A robot's tilting head hangs in a large bearing on its right and needs support on its left. Design the left-hand arm that gives it, 3,000 a year.

The origin is the tilt axis where it meets the housing's left side face. The head's pivot is 20 mm in diameter and stands 7 mm out from that plane; a 20 × 32 × 7 mm bearing fits it. The housing's seat lies 88 to 116 mm behind the axis, in the same plane, and is 80 mm high. In between, the head swings 1 mm inside the plane, so nothing may reach inward.

The pivot carries about 80 N at rest; count on 250 N in hard stops. The pivot must line up with the opposite bearing each time the wrist is reassembled. Chips and coolant strike the outside, and the arm should stand out as little as possible.

A flat plate does this. The bearing sets its thickness: a 7 mm seat, 0.8 mm of relief so that the pivot's end does not rub, and 2.2 mm of closed floor against coolant make 10 mm.

The load is small. 250 N at 99 mm is 25 Nm at the fixing, and two M6 screws 52 mm apart take it at under 500 N each. Their heads are sunk 6 mm.

Position matters more than strength, so two 5 mm dowels in the housing locate the plate, one in a reamed hole and one in a slot. The plate widens from 56 mm at the pivot to 74 mm at the seat.

I mill it from 6061-T6 in two set-ups. Bearing seat and dowel holes lie on the same side and are cut in one clamping, which keeps their distance true. A 3 mm pocket outside takes off nearly 20 g.

CAD program (build123d, mm):

```python
"""Wrist cheek, drawn lying on its inner face: from the tilt axis x runs backward, y up and z outward."""

from collections import namedtuple
from build123d import *

Thread = namedtuple("Thread", "pitch drill clear head key")
METRIC = {3: Thread(0.5, 2.5, 3.4, 5.5, 2.5), 4: Thread(0.7, 3.3, 4.5, 7, 3), 5: Thread(0.8, 4.2, 5.5, 8.5, 4),
          6: Thread(1, 5, 6.6, 10, 5), 8: Thread(1.25, 6.8, 9, 13, 6), 10: Thread(1.5, 8.5, 11, 16, 8),
          12: Thread(1.75, 10.2, 14, 18, 10), 16: Thread(2, 14, 18, 24, 14)}
LEAD_IN = 0.5
PRESS = 0.01
SLOT_PLAY = 1  # each way, of the dowel that stands in a slot
WRIST_REAR = 116
WRIST_ROOT = 88
WRIST_LEFT = -52
LEFT_CHEEK = 10
B6804 = (20, 32, 7)
X = Vector(1, 0, 0)
Z = Vector(0, 0, 1)
Holes = namedtuple("Holes", "plane points d depth sink", defaults=(None,))  # sink: counterbore diameter and depth
Tapped = namedtuple("Tapped", "plane points d depth fine", defaults=(None,))  # fine: pitch, if not coarse
Reamed = namedtuple("Reamed", "plane points d depth")
Bore = namedtuple("Bore", "plane d depth mouth at", defaults=(0, (0, 0)))  # mouth: depth of its lead-in
Pocket = namedtuple("Pocket", "plane sketch depth")


def facing(origin, way):
    """The plane that looks along way; on upright faces its y points up."""
    return Plane(origin, x_dir=X if abs(way.Z) > 0.99 else Z.cross(way), z_dir=way)


def outline(points, plane=Plane.XY):
    """A polygon; a third number rounds that corner."""
    area = sum(a[0] * b[1] - a[1] * b[0] for a, b in zip(points, [*points[1:], points[0]]))
    with BuildSketch() as sketch:
        Polygon(*[point[:2] for point in points][::1 if area > 0 else -1], align=None)
        for x, y, radius in (point for point in points if len(point) > 2):
            fillet(sketch.vertices().sort_by_distance((x, y, 0))[0], radius)
    return plane * sketch.face()


def pitch_of(tapped):
    return tapped.fine or METRIC[tapped.d].pitch


def tap_drill(tapped):
    """Diameter and full depth of the hole under a thread."""
    return tapped.d - tapped.fine if tapped.fine else METRIC[tapped.d].drill, tapped.depth + 2 * pitch_of(tapped)


def ream_drill(reamed):
    """Diameter and full depth of the hole that is reamed."""
    return reamed.d - 0.2, reamed.depth + 0.7


def hole_section(feature):
    r, depth = feature.d / 2, feature.depth
    if isinstance(feature, (Tapped, Reamed)):
        drill, deep = tap_drill(feature) if isinstance(feature, Tapped) else ream_drill(feature)
        side = [(r, 0), (r, -depth), (drill / 2, -depth), (drill / 2, -deep)]
    elif isinstance(feature, Bore) and feature.mouth is not None:
        side = [(r + LEAD_IN, -feature.mouth), (r, -feature.mouth - LEAD_IN), (r, -depth)]
    elif isinstance(feature, Holes) and feature.sink:
        side = [(feature.sink[0] / 2, 0), (feature.sink[0] / 2, -feature.sink[1]), (r, -feature.sink[1]), (r, -depth)]
    else:
        side = [(r, 0), (r, -depth)]
    return [(0, side[0][1]), *side, (0, side[-1][1])]


def machine(*features):
    """Cuts pockets, bores and hole patterns into the piece that is being built."""
    for feature in features:
        if isinstance(feature, Pocket):
            extrude(feature.plane * feature.sketch, feature.depth, dir=-feature.plane.z_dir, mode=Mode.SUBTRACT)
            continue
        hole = Solid.revolve(outline(hole_section(feature), Plane.XZ), 360, Axis.Z)
        with Locations(feature.plane), Locations(*([feature.at] if isinstance(feature, Bore) else feature.points)):
            add(hole, mode=Mode.SUBTRACT)


def slot_and_hole(plane, points, d, depth):
    """The seats for two dowels that stand in the mating piece: a slot that points at the second, and a reamed hole."""
    first, second = map(Vector, points)
    return Pocket(plane, SlotCenterPoint(first, first + (second - first).normalized() * SLOT_PLAY, d), depth), Reamed(plane, points[1:], d, depth)


CHEEK_SEAT = facing((WRIST_LEFT, 0, 0), -X)
CHEEK_TAPS = Tapped(CHEEK_SEAT, [((WRIST_REAR + WRIST_ROOT) / 2 - 3, z) for z in (-26, 26)], 6, 14)
CHEEK_DOWELS = Reamed(CHEEK_SEAT, [((WRIST_REAR + WRIST_ROOT) / 2 - 3, z) for z in (-10, 10)], 5, 8)
Plate = namedtuple("Plate", "sketch thick features", defaults=((),))
UNDERSIDE = facing((0, 0, 0), -Z)
WRIST_CHEEK = Plate(outline([(-26, -26, 25), (WRIST_REAR, -37, 5), (WRIST_REAR, 37, 5), (-26, 26, 25)]), LEFT_CHEEK,
                    [Bore(UNDERSIDE, B6804[1] - PRESS, B6804[2]), Bore(UNDERSIDE, 27, B6804[2] + 0.8, None), *slot_and_hole(UNDERSIDE, CHEEK_DOWELS.points, CHEEK_DOWELS.d, 6.5),
                     Holes(Plane.XY.offset(LEFT_CHEEK), CHEEK_TAPS.points, METRIC[6].clear, LEFT_CHEEK, (11, 6)),
                     Pocket(Plane.XY.offset(LEFT_CHEEK), outline([(24, -18, 7), (84, -22, 7), (84, 22, 7), (24, 18, 7)]), 3)])
plate = WRIST_CHEEK

with BuildPart() as part:
    extrude(plate.sketch, plate.thick, dir=Z)
    machine(*plate.features)

result = part.part
```
